Pass the push of an air cylinder's yoke to its slider, 408 N either way in the hardest stop, without passing on the slider's weight or its small misalignments.

All heights are from the bore axis. The slider holds a 6 mm steel pin across the stroke, 23 mm up. The yoke has a slot across it, 10 mm wide along the stroke, with its floor at 19.6 mm, R1.6 corners there and its top at 28 mm. The slot's walls exist only in two forks, each 3 mm thick, with their inner faces 7.8 mm apart. A steel band runs lengthwise between the forks, its top at 19.55 mm. The slider's tunnel is 15 mm wide and its roof is at 28.5 mm. Lost motion should stay near 0.2 mm, yet the part must never bind in the slot between 0 and 60 °C. 3,000 a year.

A block that turns on the pin and slides between flat fork faces gives the freedom asked for. Acetal runs on both metals without a bush, and moulds in one shot.

It is 9.9 mm wide in the 10 mm slot. Half a degree of draft from the middle opens the play to about 0.17 mm at the forks' inner edges, which leaves room for moulding scatter and warmth. The underside is at 20.1 mm, 0.5 mm above the slot's floor. The pin hangs 0.1 mm lower than the block, so the yoke can rise 0.45 mm before the band touches the pin; downward the slot leaves it free. At 14.4 mm long, it has 0.3 mm a side in the tunnel.

Pressure on the forks is 408 / (2 x 3 x 5.8) = 12 MPa on average. On the pin it is about 6 MPa. The pin's hole has no draft, so it bears over its whole length.

The pin's underside is at 20 mm, just below the block, so no wall fits under it. The block is cut open there, 4.6 mm wide, and still wraps the 6 mm pin.

The model, in CadQuery:

```python
"""Coupler. It swivels on the carrier pin, and bears on the yoke's forks with flat faces. It is open underneath, where the outer band passes."""

import cadquery as cq

MOULD_R = 0.5  # corners of mouldings
LEAD = 0.5
FORK_W = 10
FORK_R = 1.6
COUPLER_W, COUPLER_Z, COUPLER_GAP, COUPLER_DRAFT, COUPLER_PLAY = 14.4, (20.1, 28), 4.6, 0.5, 0.1
PIN_D = 6
PIN_Z = 23

side = (
    cq.Sketch()
    .rect(FORK_W - COUPLER_PLAY, COUPLER_Z[1] - COUPLER_Z[0])  # it floats in the forks, also when warm
    .vertices("<Y")
    .fillet(FORK_R)
    .reset()
    .vertices(">Y")
    .fillet(MOULD_R)
    .reset()
)

gap = (
    cq.Workplane("XZ", origin=(0, 0, PIN_Z - PIN_D))
    .rect(COUPLER_GAP, PIN_D * 2)
    .extrude(COUPLER_W / 2, taper=-COUPLER_DRAFT)
)

# no draft, so that the pin bears over its whole length
pin_hole = (
    cq.Workplane("XY", origin=(0, 0, PIN_Z))
    .polyline(
        [
            (0, -COUPLER_W / 2),
            (PIN_D / 2 + LEAD, -COUPLER_W / 2),
            (PIN_D / 2, -COUPLER_W / 2 + LEAD),
            (PIN_D / 2, COUPLER_W / 2 - LEAD),
            (PIN_D / 2 + LEAD, COUPLER_W / 2),
            (0, COUPLER_W / 2),
        ]
    )
    .close()
    .revolve(360, (0, 0, 0), (0, 1, 0))
)

coupler = (
    cq.Workplane("XZ", origin=(0, 0, (COUPLER_Z[0] + COUPLER_Z[1]) / 2))
    .placeSketch(side)
    .extrude(COUPLER_W / 2, taper=COUPLER_DRAFT)
    .cut(gap)
    .mirror("XZ", union=True)
    .cut(pin_hole)
)

result = coupler
```
